At the rear of a robot joint's drive, one part must close the motor and hold the second rotor bearing, a brake, an encoder board and a drive board. Distances run rearward from that bearing's front face.

- Bearing: 25 × 37 × 7 mm, within 0.01 mm of the motor carrier's axis.
- Aluminium carrier: 70.5 mm bore from 3 to 14.7 mm; four radial M3 screws at 10.2 mm, at 70°, 110°, 250° and 290°.
- Windings: 53.6 to 66 mm diameter, ending at 2.5 mm.
- Brake: 56 mm across, from 8 to 20 mm; three M2.5 screws on a 49 mm circle, from 90°; 0.9 N m.
- Encoder board: 70 mm across, front face at 21 mm. Drive board at 26 mm. Four M3 screws on a 62.6 mm circle, from 45°, hold both.
- Motor leads pass at 30.8 mm radius, 0°; their plug needs 14 mm. The brake's lead is at 180°. Fingers must reach both plugs.
- Surrounding bore: 74 mm. Quantity: 1,500 a year.

The bearing's alignment governs this part. Its seat and the spigot that enters the carrier are turned in one chucking, so they share an axis. The seat is 0.02 mm larger than the bearing, for adhesive. That play alone would let the bearing sit 0.01 mm off, so a mandrel centred in the carrier must hold it on the axis while the adhesive sets. The spigot is 0.04 mm larger than the carrier's bore, which leaves no play. Warming the carrier by 60 °C opens it by 70.5 × 0.0000235 × 60 = 0.10 mm, enough to drop it on. 7075 matches an aluminium carrier's expansion and gives firm small threads.

A 4.5 mm floor separates motor and brake, and takes the brake's screws. The bearing's seat stands forward from it, inside the windings.

Behind the floor, a rim surrounds the brake, 73 mm across where it leaves the carrier. It is thick enough for the boards' screws, and a shallow recess in its end centres the encoder board. A 20 mm slot right across the rim lets fingers reach both plugs. A 14 mm notch through the floor passes the motor's plug.

CAD program (build123d, mm):

```python
"""Large brake housing. z = 0 is the mouth of the barrel that holds the drive, and rearward is -z: the rear bearing's front face lies at z = -77.5."""

import math
from build123d import *

PITCH = {2: 0.4, 2.5: 0.45, 3: 0.5, 4: 0.7, 5: 0.8, 6: 1}
LEAD, SMALL_LEAD = 0.5, 0.3  # lead-in chamfers
BEARING_TIGHT = 0.01
BEARING_BOND = 0.02
BOND = 0.05
PILOT_TIGHT = 0.04


class LARGE:
    """J1, J2 and J3"""
    name, barrel, band = "Large", 98, 12
    collar, pilot, shoulder_bore = 93, 86, 63  # the driven link's end
    collar_screw, collar_screws, collar_screw_z = (4, 10), 12, 6.3
    flange_dowel, flange_dowel_r = (4, 10), 39
    flange_screw, flange_screws, flange_screw_r, flange_pocket = (4, 12), 8, 19, (48, 60)
    shaft_dowel, shaft_dowel_r, shaft_dowel_angles = (5, 12), 20, (0, 135)  # shaft to flange, which fits one way only
    face_ring, body_ring = 66, 76.5  # O-ring bores
    mouth, body = 93, 78  # the carrier's flange and body
    mount_screw, tie_screw, mount_places, mount_r, mount_dowel = (3, 25), (3, 12), 16, 43.25, (3, 8)
    main, main_pitch, main_roller, shim, seal = (50, 80, 13), 64.3, 4.9, 70, (60, 72, 4)  # crossed roller bearing in an H7 seat, its shim's bore, lip seal
    ratio, spline, spline_width, teeth_d, cup, cup_gap = 120, 70, 7.5, 50.8, 21.3, 3  # strain wave cup set 20
    spline_screw, spline_screws, spline_screw_r = (3, 12), 16, 31
    boss, cup_screw, cup_screws, cup_screw_r, cup_bore, cup_dowel, cup_dowel_r = 32, (5, 12), 8, 12, 16, (3, 8), 13.5
    tube_bore, tube_seal, tube_bearing, tube_ring = 14, (15, 21, 3), (15, 21, 4), 17  # the cable tube, its lip seal and its 6702
    bearing, bearing_ring, shaft_bore, drive_flat = (25, 37, 7), 28.8, 18, 0.8  # 6805
    stator, stator_bore, stack, winding, stator_rim, rotor_bore = 70, 51, 10, 5, 2, 40  # frameless motor 70 x 10
    brake, brake_length, brake_screw, brake_screw_r, brake_grip = 56, 12, (2.5, 12), 24.5, 8
    end_d, end_pilot, end_screw, plug_slot, lead_r, lead_notch = 73, 70.5, (3, 8), 20, 30.8, 14  # brake housing
    board, board_hole, reader_hole, post_screw, post_r, spacer = 70, 15, 18, (3, 12), 31.3, (6, 4)
    sockets = {"power": (0, 17, -33), "control": (11, 16, -31), "bus": (-12, 17, -29.5)}  # x, and the mouths' y toward the bore and toward the link
    ways, peg, peg_x, peg_back = [(x, height) for x in (3, 0, -3) for height in (2.2, 5.2)], 3, (0,), 4.68  # Micro-Fit 3.0, six ways, plus and return in turn
    harness, bundle = 5, [(1.6, 0), (0, 0), *[(x, k * y) for x, y in ((1.17, 1.3), (-0.27, 1.73), (-1.52, 0.88)) for k in (1, -1)]]  # the packed leads, and where each lies
    motor_plug, motor_leads, encoder_plug = 10, 3.9, (-10.5, -28)


class SMALL:
    """J4, J5 and J6"""
    name, barrel, band = "Small", 70, 9
    collar, pilot, shoulder_bore = 66, 60, 38  # the driven link's end
    collar_screw, collar_screws, collar_screw_z = (3, 8), 8, 4.7
    flange_dowel, flange_dowel_r = (3, 8), 26.5
    flange_screw, flange_screws, flange_screw_r, flange_pocket = (3, 12), 6, 11.5, (30, 36)
    shaft_dowel, shaft_dowel_r, shaft_dowel_angles = (2.5, 10), 12.3, (0, 120)  # shaft to flange, which fits one way only
    face_ring, body_ring = 41, 53.5  # O-ring bores
    mouth, body = 65.5, 55  # the carrier's flange and body
    mount_screw, tie_screw, mount_places, mount_r, mount_dowel = (2.5, 20), (2.5, 10), 12, 30.1, (2.5, 8)
    main, main_pitch, main_roller, shim, seal = (30, 55, 10), 42.1, 3.8, 45, (38, 48, 4)  # crossed roller bearing in an H7 seat, its shim's bore, lip seal
    ratio, spline, spline_width, teeth_d, cup, cup_gap = 80, 50, 6, 35.56, 18.5, 2  # strain wave cup set 14
    spline_screw, spline_screws, spline_screw_r = (3, 12), 6, 22
    boss, cup_screw, cup_screws, cup_screw_r, cup_bore, cup_dowel, cup_dowel_r = 23, (3, 10), 6, 8.5, 11, (3, 6), 8.75
    tube_bore, tube_seal, tube_bearing, tube_ring = 9, (10, 14, 3), (10, 15, 4), 11.6  # the cable tube, its lip seal and its 6700
    bearing, bearing_ring, shaft_bore, drive_flat = (17, 26, 5), 19.9, 12, 0.4  # 6803
    stator, stator_bore, stack, winding, stator_rim, rotor_bore = 50, 35, 8, 4, 1.6, 26  # frameless motor 50 x 8
    brake, brake_length, brake_screw, brake_screw_r, brake_grip = 39, 9, (2, 8), 16.8, 5
    end_d, end_pilot, end_screw, plug_slot, lead_r, lead_notch = 53, 50.5, (2.5, 6), 16, 21.7, 10  # brake housing
    board, board_hole, reader_hole, post_screw, post_r, spacer = 50, 11, 15, (2, 10), 22.2, (4, 3)
    sockets = {"power": (0, 12.7, -23.5), "control": (7.2, 12.5, -22), "bus": (-8.4, 14, -21)}  # x, and the mouths' y toward the bore and toward the link
    ways, peg, peg_x, peg_back = [(x, height) for height in (2.4, 4.9) for x in (-1.25, 1.25)], 1.7, (-1.25, 1.25), 3.2  # Nano-Fit, four ways in and two out
    harness, bundle = 3.8, [(1.23, -0.4), (-0.3, -0.84), (-0.75, 0.86), (0.75, 0.86)]  # the packed leads, and where each lies
    motor_plug, motor_leads, encoder_plug = 7.5, 3, (-8.2, -19.5)


CAP_RIM = -3
CARRIER_FRONT = -8
MAIN_FRONT = -6
SHAFT_FRONT = -4
FLANGE_WEB = 2
MAGNET_OVER = 2
TIES, END_SCREW_ANGLES, BOARD_T, READER_T = 4, (70, 110, 250, 290), 1.6, 1
GRIP = 0.4
BUSH_WALL = 1.2


def circle(r, count, start=0):
    return [(r * math.cos(a), r * math.sin(a)) for a in (math.radians(start + 360 * k / count) for k in range(count))]


for j in (LARGE, SMALL):  # stations along the cartridge, from the mouth inward
    j.face = j.band + 1
    j.main_back = MAIN_FRONT - j.main[2]
    j.seat = j.main_back - 3
    j.groove = j.seat - 5
    j.cup_face = j.main_back - j.cup_gap
    j.cup_wall, j.cup_relief = 0.012 * j.teeth_d, j.cup_face + 0.3 * j.cup_gap
    j.boss_back = j.cup_face - 7 * j.cup_wall
    j.mount_tap = j.mount_screw[1] - CAP_RIM + j.seat + 0.7
    j.tie_tap = j.tie_screw[1] - CAP_RIM + CARRIER_FRONT + 1
    j.flange_tap = j.flange_screw[1] - FLANGE_WEB + SHAFT_FRONT + 2 * PITCH[j.flange_screw[0]]
    j.shaft_dowel_end, j.cup_dowel_end = FLANGE_WEB - LEAD - j.shaft_dowel[1], j.boss_back + 0.2 + j.cup_dowel[1]
    j.bearing_seat, j.flat, j.tube = (j.bearing[1] + BEARING_BOND) / 2, j.bearing[0] / 2 - j.drive_flat, j.tube_bearing[0]
    j.hub_bore = j.bearing[0] + BEARING_TIGHT + BEARING_BOND
    j.spline_front = j.cup_face - j.cup
    j.spline_back = j.spline_front - j.spline_width
    j.front_bearing = j.spline_back - 1.5
    j.wall_back = j.front_bearing - j.bearing[2]
    j.stack_front = j.wall_back - 0.7 - j.winding
    j.stack_back = j.stack_front - j.stack
    j.rotor_front, j.rotor_back = j.stack_front + MAGNET_OVER, j.stack_back - MAGNET_OVER
    j.rear_bearing = j.rotor_back - 0.5
    j.rear_back = j.rear_bearing - j.bearing[2]
    j.floor_front, j.floor_back = j.stack_back - j.winding - 1, j.rear_back - 1
    j.end_screw_z = j.floor_back - 2.2
    j.carrier_back = j.end_screw_z - j.end_screw[0] - 1.5
    j.brake_back = j.floor_back - j.brake_length
    j.hub_back, j.shaft_back, j.tracks = j.brake_back + 3.3, j.brake_back + 1.3, j.brake_back - 0.5
    j.reader = j.brake_back - 1
    j.tube_back = j.reader - READER_T + 0.3
    j.board_z = j.reader - READER_T - j.spacer[1]
    j.board_top = j.board_z - BOARD_T
    j.throat, j.neck = (j.harness - GRIP) / 2, (j.harness - GRIP) / 2 + BUSH_WALL
    j.tie_at = circle(j.mount_r, TIES)
    j.mount_at = [p for k, p in enumerate(circle(j.mount_r, j.mount_places)) if k % (j.mount_places // TIES)]
    j.dowel_at = circle(j.mount_r, 1, 180 / j.mount_places)
    j.spline_at = circle(j.spline_screw_r, j.spline_screws)
    j.cup_at = circle(j.cup_screw_r, j.cup_screws)
    j.flange_at = circle(j.flange_screw_r, j.flange_screws, 180 / j.flange_screws)
    j.cup_dowel_at = circle(j.cup_dowel_r, 2, 180 / j.cup_screws)
    j.shaft_dowel_at = [circle(j.shaft_dowel_r, 1, angle)[0] for angle in j.shaft_dowel_angles]
    j.brake_at = circle(j.brake_screw_r, 3, 90)
    j.post_at = circle(j.post_r, 4, 45)
    j.collar_angles = [360 * (k + 0.5) / j.collar_screws for k in range(j.collar_screws)]
DOWN = (Align.CENTER, Align.CENTER, Align.MAX)


def chamfered(points):
    """A profile of (r, z); a third value chamfers that corner."""
    out = []
    for k, (r, z, *size) in enumerate(points):
        for other in (points[k - 1], points[(k + 1) % len(points)]) if size else [None]:
            share = size[0] / math.dist((r, z), other[:2]) if other else 0
            out.append((r + share * (other[0] - r), z + share * (other[1] - z)) if other else (r, z))
    return out


def half_section(points):
    with BuildSketch(Plane.XZ) as sketch:
        with BuildLine():
            Polyline(*chamfered(points), close=True)
        make_face()
    return sketch.sketch


def turned(points):
    with BuildPart() as part:
        revolve(half_section(points), Axis.Z)
    return part.part


def on(points, z, flip=False):
    """Places on the plane z that look up, or down if flipped."""
    return [Pos(x, y, z) * Rot(180 * flip, 0, 0) for x, y in points]


def around(r, z, angles):
    """Places on a cylinder that look outward."""
    return [Rot(0, 0, a) * Pos(r, 0, z) * Rot(0, 90, 0) for a in angles]


def tapped(places, d, depth, through=False):
    """A thread, with the tap drill three pitches deeper if it is blind."""
    core, deeper = d - PITCH[d], depth + 3 * PITCH[d]
    blind = [] if through else [(core / 2, -depth), (core / 2, -deeper)]
    hole = turned([(0, 0), (d / 2, 0), (d / 2, -depth), *blind, (0, -depth if through else -deeper)])
    add([place * hole for place in places], mode=Mode.SUBTRACT)


def brake_housing_profile(j):
    """Its spigot is turned in one chucking with the rear bearing's seat, and goes into the warmed carrier without play. The rim at its end centres the encoders' reader."""
    seat, spigot, pocket, rim, end = j.bearing_seat, (j.end_pilot + PILOT_TIGHT) / 2, j.brake / 2 + 0.05, (j.board + BOND) / 2, j.reader - READER_T
    return [(seat, j.rear_bearing, SMALL_LEAD), (seat + 2, j.rear_bearing), (seat + 2, j.floor_front), (spigot, j.floor_front, LEAD), (spigot, j.carrier_back), (j.end_d / 2, j.carrier_back),
            (j.end_d / 2, end, SMALL_LEAD), (rim, end, SMALL_LEAD), (rim, j.reader), (pocket, j.reader, SMALL_LEAD), (pocket, j.floor_back), (seat - 1.2, j.floor_back),
            (seat - 1.2, j.rear_back), (seat, j.rear_back)]


j = LARGE

with BuildPart() as housing:
    revolve(half_section(brake_housing_profile(j)), Axis.Z)
    with Locations((0, 0, j.floor_back)):  # fingers reach the motor's and the brake's plugs through this slot
        Box(2 * j.end_d, j.plug_slot, j.floor_back - j.board_z, align=DOWN, mode=Mode.SUBTRACT)
    with BuildSketch(Plane.XY.offset(j.floor_back)):  # the motor's plug passes this notch
        with Locations((j.lead_r + j.lead_notch / 2, 0)):
            SlotCenterToCenter(j.lead_notch, j.lead_notch)
    extrude(amount=j.floor_front - j.floor_back, mode=Mode.SUBTRACT)
    tapped(on(j.brake_at, j.floor_front), j.brake_screw[0], j.floor_front - j.floor_back, through=True)
    tapped(on(j.post_at, j.reader, True), j.post_screw[0], j.post_screw[1] - BOARD_T - j.spacer[1])
    tapped(around((j.end_pilot + PILOT_TIGHT) / 2, j.end_screw_z, END_SCREW_ANGLES), j.end_screw[0], (j.end_pilot - j.brake) / 2 + 1, through=True)

result = housing.part
```
